A belt drives the reducer that tilts a robot's wrist. The part is the large pulley on the reducer's input.

- Belt: HTD 3M, 9 mm wide. The motor's pulley has 25 teeth and a flange on each side. The reducer must turn 2.56 times slower than the motor.
- Datum: the input's face, 30 mm in diameter. The belt runs from 0.5 to 9.5 mm in front of it.
- The input has a spigot 14 mm across and 5 mm long, and four M3 threads, 7 mm deep, on a 22 mm circle.
- A cover lies 17.5 mm in front of the face.
- Torque at the input is up to 1.1 N m, at 1800 rpm, with frequent reversals.
- The belt must slip on sideways in a closed casting.
- The space is dry and closed. 600 a year.

The ratio fixes the teeth: 25 × 2.56 = 64, which makes the pulley 60.35 mm across. At the belt's 30.6 mm pitch radius, 1.1 N m is only 36 N, so aluminium is strong enough, and its low inertia suits the reversals.

Toothed 6061 bar can be bought, so the pulley is bored and parted from it like a slice, with no teeth to cut. It is 11 mm wide: the 9 mm belt lies fully on it, with 0.5 mm to spare at the back and 1.5 in front.

It has no flanges. The motor's pulley already guides the belt, and without them the belt slips on from the side.

The 14 mm bore centres it on the spigot. Four 3.4 mm holes on the 22 mm circle take M3 x 16 screws, which reach 5 mm into the input. Their heads end at 14 mm, 3.5 short of the cover. Clear anodising protects the teeth from wear.

The part in CadQuery (millimetres):

```python
"""J5 pulley."""

import math
import cadquery as cq

CLEAR = {2.5: 2.9, 3: 3.4, 4: 4.5, 5: 5.5, 6: 6.6, 8: 9, 10: 11}  # ISO 273 clearance holes
LEAD = 0.5


def polar(radius, angle):
    return radius * math.cos(math.radians(angle)), radius * math.sin(math.radians(angle))


J5_BELT_PITCH = 3
J5_BELT_LARGE = 64
HTD = {3: (0.381, 0.8, 1.82, 1.28, 15, 0.3), 5: (0.572, 1.1, 3.12, 2.16, 6, 0.48)}
J5_SPIGOT = 14
J5_PULLEY_CIRCLE = 22
J5_PULLEY_WIDTH = 11


def pulley_d(pitch, teeth):
    return round(pitch * teeth / math.pi - 2 * HTD[pitch][0], 2)


def pulley_outline(pitch, teeth):
    """An HTD pulley with a groove on x: round roots, flanks that flare, and rounded tips."""
    _, _, width, depth, flare, tip = HTD[pitch]
    radius = pulley_d(pitch, teeth) / 2
    along, into = cq.Vector(*polar(1, flare)), cq.Vector(*polar(1, flare + 90))
    root = cq.Vector(radius - depth + width / 2, 0) + into * (width / 2)
    hub = root + into * tip
    hub += along * (math.sqrt(hub.dot(along) ** 2 - hub.Length ** 2 + (radius - tip) ** 2) - hub.dot(along))
    flank = [root, hub - into * tip, hub + (hub.normalized() - into).normalized() * tip, hub.normalized() * radius]
    groove = [(p.x, -p.y) for p in flank[::-1]] + [(radius - depth, 0)] + [(p.x, p.y) for p in flank]
    groove.append(polar(radius, 180 / teeth))

    def place(n, k):
        """Point n of groove k."""
        x, y = groove[n]
        c, s = polar(1, 360 * k / teeth)
        return x * c - y * s, x * s + y * c

    outline = cq.Workplane("XY").moveTo(*place(0, 0))
    for k in range(teeth):
        outline = (
            outline
            .threePointArc(place(1, k), place(2, k))
            .lineTo(*place(3, k))
            .threePointArc(place(4, k), place(5, k))
            .lineTo(*place(6, k))
            .threePointArc(place(7, k), place(8, k))
            .threePointArc(place(9, k), place(0, (k + 1) % teeth))
        )
    return outline.close()


pulley = (
    pulley_outline(J5_BELT_PITCH, J5_BELT_LARGE)
    .extrude(J5_PULLEY_WIDTH)
    .faces(">Z").workplane(origin=(0, 0, 0))
    .hole(J5_SPIGOT)
)
pulley = (
    pulley.edges()
    .filter(lambda e: e.geomType() == "CIRCLE" and abs(e.radius() - J5_SPIGOT / 2) < 1e-4)
    .chamfer(LEAD)
)
pulley = (
    pulley.faces(">Z").workplane(origin=(0, 0, 0))
    .polarArray(J5_PULLEY_CIRCLE / 2, 0, 360, 4)
    .hole(CLEAR[3])
)

result = pulley
```
